A drone's two-blade propeller folds: each blade swings on a bolt held by a plate below and a plate above. Design the lower plate. The datum is the shaft's axis on top of the motor's hub.

- The hub's face is 46 mm across, with four M5 threads at x ±11, y ±14 mm. The screws come from above, through the whole stack.
- The shaft's head, 22 mm across and 3 mm high, stands on that face and sets the centre.
- The blade pivots lie at x ±40 mm. Their M8 bolts come from above and must be held by this plate.
- Outside the hub, the rotor's top is only 2 mm below the plate.
- A 40 mm slide washer lies on the plate round each pivot and needs full support.
- Worst load on this plate: 8.5 kN outward at each pivot, from blade pull and lift together.
- Outdoor use with crop chemicals; 4,000 a year.

With 2 mm underneath there is no room for nuts, so the plate itself carries the M8 threads. That sets 8 mm of thickness, one bolt diameter of thread, and calls for a strong alloy: 7075-T6. The outline is laser cut from sheet; the holes are then drilled and tapped, and the plate is anodised against the spray.

Each end is a 20 mm radius round its pivot, exactly under the 40 mm washer. The middle widens to 50 mm because the shaft hole and the hub screws weaken it there. The narrowest net section, beside the shaft hole, is 216 mm²: 8,500 / 216 = 39 MPa, far below the alloy's yield.

The 22.3 mm centre hole locates on the shaft's head. The four 5.5 mm screw holes have clearance, so they don't fight it.

The part in CadQuery (millimetres):

```python
"""Lower blade clamp."""

import math
import cadquery as cq

CLEAR = {3: 3.4, 4: 4.5, 5: 5.5, 6: 6.6, 8: 8.4}  # clearance holes
SHAFT_HEAD = (22, 3)
PIVOT_R = 40
PIVOT_BOLT = 8
CLAMP_T = 8
CLAMP_R = 20
CLAMP_WAIST = 25
HUB_SCREW = (11, 14)
CLAMP_EYE = SHAFT_HEAD[0] + 0.3  # the lower plate is centred by the shaft's head

# Where the straight sides touch the waist and the rounded ends
lean = math.asin((CLAMP_WAIST - CLAMP_R) / PIVOT_R)
waist_x, waist_y = CLAMP_WAIST * math.sin(lean), CLAMP_WAIST * math.cos(lean)
end_x, end_y = PIVOT_R + CLAMP_R * math.sin(lean), CLAMP_R * math.cos(lean)

plate = (
    cq.Workplane("XY")
    .moveTo(-waist_x, waist_y)
    .threePointArc((0, CLAMP_WAIST), (waist_x, waist_y))
    .lineTo(end_x, end_y)
    .threePointArc((PIVOT_R + CLAMP_R, 0), (end_x, -end_y))
    .lineTo(waist_x, -waist_y)
    .threePointArc((0, -CLAMP_WAIST), (-waist_x, -waist_y))
    .lineTo(-end_x, -end_y)
    .threePointArc((-PIVOT_R - CLAMP_R, 0), (-end_x, end_y))
    .close()
    .extrude(CLAMP_T)
)

result = (
    plate.faces(">Z")
    .workplane(origin=(0, 0, 0))
    .hole(CLAMP_EYE)
    .pushPoints([(PIVOT_R, 0), (-PIVOT_R, 0)])
    .hole(PIVOT_BOLT)
    .pushPoints([(i * HUB_SCREW[0], j * HUB_SCREW[1]) for i in (1, -1) for j in (1, -1)])
    .hole(CLEAR[5])
)
```
